- Transmits a quarter turn from a handle outside an oven door to a latch cam inside it.
- Datum: the door's outer face.
- Bearing: a brass bush with a 6 mm bore, from 0.3 mm in front of the face to 23.3 mm behind it.
- Handle: a 6 mm socket that starts 1 mm in front of the face and is 12.5 mm deep. A 2.5 mm cross hole runs through it 7 mm in front of the face.
- Between bush and handle: a spring washer with a 6.4 mm bore, in the 0.7 mm gap.
- Cam: a 3 mm stainless plate with a 5.2 mm hole, lying directly behind the bush. It must never work loose, and nothing may stand out behind it.
- The cam pulls with 28 N, up to 19 mm from the axis. A user forcing a jammed latch may apply 1.5 Nm.
- Warm, dry, wiped with alcohol; no regular greasing.
- 600 a year.

The cam's pull is off centre, so the shaft is bent as well as turned. It is turned in 17-4PH, which is strong, runs well in brass and welds to the stainless cam.

The main diameter is ground to 5.95 mm, leaving 0.05 mm of play in the bush. Over the bush's 23.6 mm length, that lets the cam's tip tilt only about 0.04 mm.

The inner end steps down to 5 mm for the last 3 mm. The cam sits against the shoulder, and the end finishes level with the cam's back, where it is welded round and dressed flush. This neck is the weakest section: 28 x 19 = 532 N·mm over 12.3 mm³ gives 43 MPa in bending, and 1.5 Nm adds about 61 MPa of shear.

The outer end reaches 10 mm into the handle, with a 2.5 mm cross hole 4 mm from its tip. Overall length is 37.3 mm.

The model, in FreeCAD:

```python
"""Latch spindle. Its origin is on the axis at the handle's inner end, 1 mm in front of the door's outer face; Z points outward, to the user."""

import FreeCAD as App
import Part
from FreeCAD import Vector

WALL = 3
DOOR_T = 23
BUSH_PROUD = 0.3
WAVE = 0.7
BUSH_L = DOOR_T + 2 * BUSH_PROUD
SPINDLE_D = 5.95
SPINDLE_IN = 10
CROSS_PIN = 6
CROSS_SEAT = 2.5
SPINDLE_NECK = 5
DOWN = Vector(0, 0, -1)

spindle = Part.makeCylinder(SPINDLE_D / 2, SPINDLE_IN + WAVE + BUSH_L, Vector(0, 0, SPINDLE_IN), DOWN)
neck = Part.makeCylinder(SPINDLE_NECK / 2, WAVE + BUSH_L + WALL, Vector(0, 0, 0), DOWN)
spindle = spindle.fuse(neck).removeSplitter()

cross_hole = Part.makeCylinder(CROSS_SEAT / 2, 2 * SPINDLE_D, Vector(-SPINDLE_D, 0, CROSS_PIN), Vector(1, 0, 0))
spindle = spindle.cut(cross_hole)

result = spindle
Part.show(result)
```
